In a cart's lift, a bevel box drives a screw jack some way behind it. This part carries the turning between them.

The two shaft ends face each other in line, 172 mm apart. Both are 12 mm in diameter. At each end a bought clamp coupling joins them to your part: 30 mm long, 25 mm outside, bored 12 mm, with a keyway for a 4 × 4 × 10 mm key. Each coupling sits centrally over its joint, and the shafts must not touch inside it.

Speed is 2,000 rpm. If one side of the lift takes everything, the torque is 1.9 N m. The air is dry, but nobody will oil the part. Make 400 a year.

Torque hardly matters: even on the 9.5 mm left under a keyseat, 16 × 1,900 / (π × 9.5³) gives 11 MPa of shear. The couplings set the diameter at 12 mm, so bright C45 bar is used at its drawn size.

The length is 168 mm, which leaves 2 mm to each neighbouring shaft. Each coupling then grips 14 mm. The keyseat is 10 mm long with its middle 7 mm from the end, so the whole key lies inside the coupling and 2 mm of solid shaft closes the seat.

The seat is 2.5 mm deep, so the key stands 1.5 mm proud. At 3.98 mm wide it holds the key tight, and the key stays in place while the coupling is pushed over it. Both seats face the same way and are cut in one clamping.

The ends are faced and chamfered 0.5 mm to enter the couplings. Blackening is enough protection indoors and doesn't build up on the fit.

The part in CadQuery (millimetres):

```python
"""Line shaft."""

import cadquery as cq

JACK_Y = 215
SHAFT_D = 12
WORM_END = 68
CUBE_SHAFT = 57
SHAFT_GAP = 2
OLDHAM_GAP = 8
KEY, KEYSEAT, KEY_L, KEY_DEPTH, KEY_AT = 4, 3.98, 10, 2.5, 7  # DIN 6885
BREAK = 0.5
CROSS_Y = -JACK_Y + WORM_END + OLDHAM_GAP + CUBE_SHAFT
LINE_SHAFT_L = JACK_Y - WORM_END - CROSS_Y - CUBE_SHAFT - 2 * SHAFT_GAP


def keyseat(z):
    """A DIN 6885 keyseat, P9, toward +x in the shaft at hand."""
    seat = cq.Plane((SHAFT_D / 2 - KEY_DEPTH, 0, z), (0, 0, 1), (1, 0, 0))
    return cq.Workplane(seat).slot2D(KEY_L, KEYSEAT).extrude(KEY)


shaft = (
    cq.Workplane("XY")
    .circle(SHAFT_D / 2)
    .extrude(LINE_SHAFT_L)
    .edges("%CIRCLE")
    .chamfer(BREAK)
)
for z in (KEY_AT, LINE_SHAFT_L - KEY_AT):
    shaft = shaft.cut(keyseat(z))

result = shaft
```
